- Seals the joint between a robot's water riser and the fire monitor bolted on top of it.
- Both flanges are 250 mm across. Their flat faces run from 113.3 to 247 mm in diameter.
- Eight M16 bolts on a 210 mm circle, all from the common axis.
- The faces stand 2 mm apart when tightened.
- Water at up to 1.2 MPa, sometimes dirty, and radiant heat from outside.
- The monitor is exchanged in a brigade's workshop, where the gasket must stay in place while the monitor is lowered.
- 60 a year.

EPDM suits hot and cold water. At 60 a year the ring is laser-cut from sheet, and no cutting die has to be made.

The sheet is 2 mm thick and fills the gap as it is. A 2.5 mm sheet would have to be squeezed by 0.5 mm, or 20%. The bolts can't do that: rubber keeps its volume, so this ring, 66 mm broad, would have to spread by nearly 8 mm at bore and rim, and friction on the faces holds it back. At 22 kN a bolt, which puts 5 MPa on its 35,600 mm², it would give less than 0.1 mm, and the faces would stay over 0.4 mm too far apart. On the 2 mm sheet the same 5 MPa seals against the water's 1.2 MPa.

It covers almost the whole face, from 114 to 246 mm in diameter, and stays just inside the chamfers of both flanges. A narrow ring inside the bolts would also seal, but could slip unseen as the monitor comes down. This one lies broad on the lower flange, in sight at its rim, and its eight 16.5 mm holes, only 0.5 mm over the bolts, centre it as the bolts go in. Rubber outside the bolt circle also supports the flanges' rims as the bolts are tightened.

Between the bore and the nearest bolt hole there remain 48 − 8 = 40 mm of unbroken rubber to hold the pressure.

CAD program (OpenSCAD, mm):

```openscad
// Flange gasket.

$fn = 96;

FLANGE_D = 250;
BOLT_CIRCLE_D = 210;
BOLTS = 8;
NECK_D = 112;
GASKET_T = 2;  // as thick as the gap: the bolts hardly squeeze so broad a ring

// A flat ring that stands on z = 0.
module make_ring(bore, d, high) {
    linear_extrude(high)
        difference() {
            circle(d = d, $fn = 360);
            circle(d = bore, $fn = 180);
        }
}

module bolt_circle(d, count, start = 0) {
    for (k = [0 : count - 1])
        rotate(start + 360 * k / count)
            translate([d / 2, 0])
                children();
}

eps = 0.01;

difference() {
    make_ring(NECK_D + 2, FLANGE_D - 4, GASKET_T);
    bolt_circle(BOLT_CIRCLE_D, BOLTS)
        translate([0, 0, -eps])
            cylinder(d = 16.5, h = GASKET_T + 2 * eps);
}
```
